The deck of a robot's brick gripper is an aluminium plate, 730 x 540 x 12 mm. When the jaws below it squeeze a pack, they bend it lengthways with 1.4 kN m, and their fingertips, 700 mm down, spread apart. One beam under each long edge should stop this; 800 a year. From the deck's centre, each edge has four 10 mm holes for M8 screws, at 100 and 290 mm either way along it and 245 mm out. The deck ends at 270 mm, the moving jaws reach out to 218 mm, and 220 mm are free below the plate. A pressure gauge with a 12 mm stem should face outward on one beam, 220 mm from the middle and 60 mm below the deck. Its weight comes off the payload.

Without beams, the deck's own 78,000 mm⁴ would let each fingertip move out by about 24 mm. Depth is the cheap way to stiffness, so I stand a channel on edge: 120 mm high, 40 mm wide, with 4 mm walls. Two of them have 3.1 million mm⁴, and the fingertips then move by about 0.6 mm. Each takes 0.7 kN m at about 30 MPa, with the screw holes counted.

It is sawn from 6061-T6 channel, which keeps the pair under 3 kg. At 670 mm the beam ends short of the deck's corners but covers all the screws.

The upper flange lies flat under the deck, with four 9 mm holes in its middle. The open side faces inward, so the nuts can be reached, and the flanges stay 7 mm clear of the jaws. The web makes a smooth outer face with a 12.5 mm hole for the gauge. Both beams have that hole, so one part serves either side. The sawn ends are chamfered.

The model, in build123d:

```python
"""Gripper beam, drawn on end: Z runs along it from its middle, X up to the deck's underside at X = 60, and Y inward from the web's outer face, which lies 265 out from the deck's centre.
GAUGE_X is measured along the deck, against Z, so the gauge's hole is at Z = 220."""

import math
from dataclasses import dataclass
from functools import cache
from build123d import *

EDGE_BREAK = 0.5
POINT = 0.5 / math.tan(math.radians(59))  # length of a drill's point, in diameters
BEAM = (40, 120)
BEAM_WALL = 4
BEAM_LENGTH = 670
GAUGE_X = -220


def facing(way, x, y, z):
    """A face that looks along X or Y."""
    return Plane((x, y, z), x_dir=(0, 1, 0) if way[0] else (1, 0, 0), z_dir=way)


def half_section(points):
    """A sketch to revolve about Z, from (diameter, z)."""
    return Face(Wire.make_polygon([(d / 2, 0, z) for d, z in points]))


class Round:
    """A feature that is its section, turned about its axis."""

    def cutter(self):
        return Solid.revolve(half_section(self.section()), 360, Axis.Z)


@dataclass
class EdgeBreak:
    """A chamfer along a rim of lines and arcs in the plane on; the metal lies to its left (side 1) or to its right (-1)."""
    name: str
    on: Plane
    rim: Wire
    size: float
    side: int = 1
    at: tuple = ((0, 0),)

    def cutter(self):
        start, out = self.rim @ 0, (self.rim % 0).cross(Vector(0, 0, self.side))
        section = [start + out * x + Vector(0, 0, z) for x, z in ((-self.size - 0.5, 0.5), (0.5, -self.size - 0.5), (0.5, 0.5))]
        return Solid.sweep(Face(Wire.make_polygon(section)), self.rim)


@dataclass
class Drilled(Round):
    """Holes of full diameter to depth, with the drill's point beyond; reamed if fit."""
    name: str
    on: Plane
    at: list
    d: float
    depth: float
    fit: bool = False

    def section(self):
        return [(0, -self.depth - POINT * self.d), (self.d, -self.depth), (self.d, 0.5), (0, 0.5)]


def machine(features):
    """Cuts the features out of the part that is being built."""
    cutters = [feature.cutter().moved(feature.on.location * Pos(x, y)) for feature in features for x, y in feature.at]
    if cutters:
        add(cutters, mode=Mode.SUBTRACT)


BEAM_SCREWS = (-290, -100, 100, 290)
BEAM_HOLES = [Drilled("deck screws", facing((1, 0, 0), BEAM[1] / 2, BEAM[0] / 2, 0), [(0, x) for x in BEAM_SCREWS], 9, BEAM_WALL + 1),
              Drilled("gauge", facing((0, -1, 0), 0, 0, -GAUGE_X), [(0, 0)], 12.5, BEAM_WALL + 1)]
BEAM_SIDES = [[(wall - BEAM[1] / 2, BEAM[0]), (wall - BEAM[1] / 2, wall), (BEAM[1] / 2 - wall, wall), (BEAM[1] / 2 - wall, BEAM[0])] for wall in (0, BEAM_WALL)]  # of the channel, outside and inside
BEAM_EDGES = [EdgeBreak("sawn end", Plane((0, 0, way * BEAM_LENGTH / 2), x_dir=(way, 0, 0), z_dir=(0, 0, way)), rim, EDGE_BREAK, side) for way in (1, -1)
              for rim, side in (*((Wire([line]), 1) for line in Polyline(BEAM_SIDES[0]).edges()), (FilletPolyline(BEAM_SIDES[1], radius=1.5).wire(), -1))]


@cache
def make_gripper_beam():
    with BuildPart() as channel:
        with BuildSketch():
            Rectangle(BEAM[1], BEAM[0], align=(Align.CENTER, Align.MIN))
            with Locations((0, BEAM_WALL)):
                Rectangle(BEAM[1] - 2 * BEAM_WALL, BEAM[0], align=(Align.CENTER, Align.MIN), mode=Mode.SUBTRACT)
        extrude(amount=BEAM_LENGTH / 2, both=True)
        machine(BEAM_HOLES + BEAM_EDGES)
    return channel.part


result = make_gripper_beam()
```
